The front cover of a home battery, about 7 kg, slides on from the front and is held by five M4 screws through each side; inside each side of the cabinet something must guide it and receive those screws, 4,000 pieces a year. Taking the seam between cabinet side and cover, and the inner face of that side, as datum, the screws lie 9 mm ahead of the seam at 180 mm pitch about mid-height, the cover's side passes 0.4 mm outside the datum face, and its front stands 32 mm ahead, joined to the side by a rolled edge of 16 mm outer radius in 1.5 mm sheet. Behind the seam 16 mm are free before a pocket wall, the height between floor and seal ledge is 837 mm, and a 15 g shock puts about 100 N on each screw.

An angle of 1.52 mm DC01, laser-cut and folded once, is enough for 7 x 9.81 x 15 / 10 = 103 N a screw. Its long leg is 36 mm wide: 15 mm lie behind the seam for spot welds to the cabinet's side, and 21 mm reach forward as a tongue that the cover slides over.

The tongue can hardly go further. Its bent corner already clears the inside of the cover's rolled edge by only 0.3 mm. The short leg turns 14 mm inward and stiffens the free edge between screws.

M4 has a pitch of 0.7 mm, so a thread cut in this sheet would have two turns. Five 5.4 mm holes take press nuts instead, and the cover can be taken off for service again and again.

The holes are symmetrical about mid-height, so the same piece, turned end for end, fits the other side. It is 820 mm long, which supports the cover over nearly its full height.

CAD program (build123d, mm):

```python
"""Cover rail. Angle inside a side's front edge; the cover slides over it.

x counts from the cabinet's mid-depth: the front faces -x, and the seam lies at x = -106.
y counts inward from the side's inner face, and z from mid-height.
"""

from build123d import *

UP = (0, 0, 1)
THIN = 1.52
WALL = 1.9
MEDIUM = 2.28
THICK = 3.04
BEND = {THIN: 2, WALL: 2, MEDIUM: 2.5, THICK: 3.5}
CLINCH = {3: (4.2, 6.3, 1.5), 4: (5.4, 7.9, 2), 6: (8.7, 11, 4)}  # shank, body, height
CLINCH_HOLE = {d: sizes[0] for d, sizes in CLINCH.items()}
DEPTH = 276
FRONT_X = -DEPTH / 2
SEAM_X = FRONT_X + 32
TONGUE_X, TONGUE_LAP, TONGUE_RETURN, TONGUE_L = FRONT_X + 11, 15, 14, 820
COVER_SCREW_X = FRONT_X + 23
COVER_SCREW_PITCH = 180
COVER_SCREW_DZ = [k * COVER_SCREW_PITCH for k in range(-2, 3)]


def at_y(y):
    """Sketch plane in x and z; it extrudes toward -y."""
    return Plane.XZ.offset(-y)


def outline(plane, points):
    """A polygon; a third number rounds that corner."""
    with BuildSketch(plane) as sketch:
        Polygon(*[p[:2] for p in points], align=None)
        for point in points:
            if len(point) == 3:
                fillet(sketch.vertices().sort_by_distance(point[:2])[0], point[2])
    return sketch.sketch


def folded(plane, path, t, radius=None):
    """Section of bent sheet: one face follows the path, and the metal lies to its left."""
    radius = radius or BEND[t]
    ways = [(Vector(b) - Vector(a)).normalized() for a, b in zip(path, path[1:])]
    near, far = [], []
    for point, before, after in zip(path, [ways[0], *ways], [*ways, ways[-1]]):
        mitre = Vector(point) + Vector(UP).cross(before + after) * t / (1 + before.dot(after))
        turn = before.cross(after).Z
        radii = (radius + t, radius) if turn > 0 else (radius, radius + t)
        near.append((*point, radii[0]) if before != after else point)
        far.append((mitre.X, mitre.Y, radii[1]) if before != after else (mitre.X, mitre.Y))
    return outline(plane, near + far[::-1])


def holes(plane, spots, d, reach=5):
    """Cuts round holes to both sides of the plane."""
    with BuildSketch(plane) as sketch:
        with Locations(*spots):
            Circle(d / 2)
    extrude(sketch.sketch, reach, both=True, mode=Mode.SUBTRACT)


with BuildPart() as rail:
    extrude(folded(Plane.XY, [(TONGUE_X, TONGUE_RETURN), (TONGUE_X, 0), (SEAM_X + TONGUE_LAP, 0)], THIN), TONGUE_L / 2, both=True)
    holes(at_y(0), [(COVER_SCREW_X, z) for z in COVER_SCREW_DZ], CLINCH_HOLE[4])

result = rail.part
```
